Design the floor of a round sensor housing that stands on a gear case. Datum: the case's top face, z up, on the sensor spindle's axis; 0° points to the handwheel.

- Case: bore 44, four M5 threads on a 55 circle at 45°.
- Spindle, 8 mm, in two flanged bushes 8 × 12 × 12, flange 16 × 2. The flanges run against a collar at z -20.2 and a clip at z 18.2, with 0.4 end play in all.
- Cover: lands at z 28, 146 across. Its 119.8 mm lip reaches 8 mm down and carries an O-ring. Six M5 screws on a 133 circle, the first at 30°.
- Circuit board on four M3 pillars, 35 high, on an 80 circle at 0°; its underside is at z 51.
- Motor socket, M16 body, facing down, 48 mm out at 112°.

The spindle's gear needs its centre true. Water jets, IP65; 600 a year.

This is a wide cup on a narrow neck with a boss below, so I sand cast it in A356 and turn it all over. Spigot and bush bore are cut in one chucking, which keeps the spindle's gear true to the case.

The spigot is 43.97 mm across and 4 mm deep. A 22 mm boss goes on down to z -18, where the lower bush sits. The upper one sits in the floor at z 16, so their flanges sit 34 mm apart and the bushes hold the spindle upright.

The floor at z 16 also puts the board at its height on 35 mm pillars. The rim rises to z 28 with a 120 mm bore, chamfered at the mouth so that the cover's O-ring slides in uncut.

All threads for pillars and cover are blind, so they open no way for water. The holes for the four case screws and the socket do go through, and the screw holes start only 1.75 mm inside the neck's edge, which leaves no room for an O-ring round them. Dry joints there would let water jets in, so I have the whole of the neck's face and the socket's thread coated with anaerobic flange sealant at assembly. It lets neck and case meet metal to metal, so the spindle stays upright, and it is renewed whenever the housing or the socket comes off. About 2 mm of metal is left under the M3 holes. The sloping underside gets a flat 22 mm seat for the motor's socket.

CAD program (CadQuery, mm):

```python
"""Switch base. The origin is on the spindle's axis, with x toward the handwheel and z up; the case's top face, the brief's z 0, lies at z = 66 here."""

import math
import cadquery as cq

SLIP = 0.03
PITCH = {2.5: 0.45, 3: 0.5, 4: 0.7, 5: 0.8, 6: 1, 10: 1.5, 12: 1.75}
CLEAR = {3: 3.4, 4: 4.5, 5: 5.5, 6: 6.6}
CASE_Z = (-47, 66)
SINTER_D = 12
BASE_D, BASE_TOP, BASE_FLOOR, BASE_NECK_D, BASE_SPIGOT_D, BASE_PCD = 146, 94, 82, 64, 44, 55
BASE_BOSS_D, BASE_BOSS_Z = 22, (48, BASE_FLOOR)
SOCKET_R = 48
SOCKET_THREAD = 16
SOCKET_SEAT = 74.5
SOCKET_SEAT_D = 22
DOME_D = 120
DOME_PCD = 133
DOME_SCREWS = 6
STANDOFF_PCD = 80
BOARD_TURN = 180
NOTCH_ANGLE = 292


def polar(radius, angle):
    return radius * math.cos(math.radians(angle)), radius * math.sin(math.radians(angle))


def ring_of(diameter, count, start=0):
    return [polar(diameter / 2, start + 360 * k / count) for k in range(count)]


def section(corners, plane="XZ"):
    """The closed outline round corners (r, z) or (r, z, "C1" for a chamfer, "R3" for a radius)."""
    spots = [cq.Vector(*c[:2]) for c in corners]
    sketch = cq.Workplane(plane)
    for k, corner in enumerate(corners):
        here = spots[k]
        go = sketch.lineTo if k else sketch.moveTo
        if len(corner) == 2:
            sketch = go(here.x, here.y)
            continue
        back, on = (spots[k - 1] - here).normalized(), (spots[(k + 1) % len(spots)] - here).normalized()
        size, half, arc = float(corner[2][1:]), math.acos(back.dot(on)) / 2, corner[2][0] == "R"
        leg = size / math.tan(half) if arc else size
        start, end = here + back * leg, here + on * leg
        sketch = go(start.x, start.y)
        if arc:
            middle = here + (back + on).normalized() * (size / math.sin(half) - size)
            sketch = sketch.threePointArc((middle.x, middle.y), (end.x, end.y))
        else:
            sketch = sketch.lineTo(end.x, end.y)
    return sketch.close()


def drilled(body, spots, z, diameter, depth=None):
    return body.copyWorkplane(cq.Workplane("XY", origin=(0, 0, z))).pushPoints(spots).hole(diameter, depth)


def tapped(body, spots, z, size, depth):
    """A blind thread, and the drilled hole that goes three pitches on."""
    body = drilled(body, spots, z, size, depth)
    return drilled(body, spots, z, size - PITCH[size], depth + 3 * PITCH[size])


BASE_HOLES = ring_of(BASE_PCD, 4, 45)
BASE_SKIN = [(BASE_NECK_D / 2 + 4, CASE_Z[1] + 5, "R4"), (BASE_D / 2, CASE_Z[1] + 10, "R7")]
BASE = [(SINTER_D / 2, BASE_BOSS_Z[0], "C0.5"), (BASE_BOSS_D / 2 - 1, BASE_BOSS_Z[0], "C1"), (BASE_BOSS_D / 2, CASE_Z[1] - 4, "R2"), ((BASE_SPIGOT_D - SLIP) / 2, CASE_Z[1] - 4, "C0.8"),
        ((BASE_SPIGOT_D - SLIP) / 2, CASE_Z[1]), (BASE_NECK_D / 2, CASE_Z[1]), *BASE_SKIN, (BASE_D / 2, BASE_TOP, "C0.5"), (DOME_D / 2 + 0.7, BASE_TOP), (DOME_D / 2, BASE_TOP - 2),
        (DOME_D / 2, BASE_FLOOR, "R2"), (SINTER_D / 2, BASE_FLOOR, "C0.5")]
DOME_HOLES, STANDOFF_HOLES = ring_of(DOME_PCD, DOME_SCREWS, 30), ring_of(STANDOFF_PCD, 4)
DOME_THREAD, STANDOFF_THREAD = 10, 7
SOCKET_SPOT = polar(SOCKET_R, NOTCH_ANGLE + BOARD_TURN)

base = section(BASE).revolve(360, (0, 0), (0, 1))
# These holes and the socket's go through, so the neck's face and the socket's thread get flange sealant at assembly
base = drilled(base, BASE_HOLES, BASE_FLOOR, CLEAR[5], BASE_FLOOR - CASE_Z[1])
base = drilled(base, [SOCKET_SPOT], SOCKET_SEAT, SOCKET_SEAT_D, SOCKET_SEAT - CASE_Z[1])
base = drilled(base, [SOCKET_SPOT], BASE_FLOOR, SOCKET_THREAD)
base = tapped(base, STANDOFF_HOLES, BASE_FLOOR, 3, STANDOFF_THREAD)
base = tapped(base, DOME_HOLES, BASE_TOP, 5, DOME_THREAD)

result = base
```
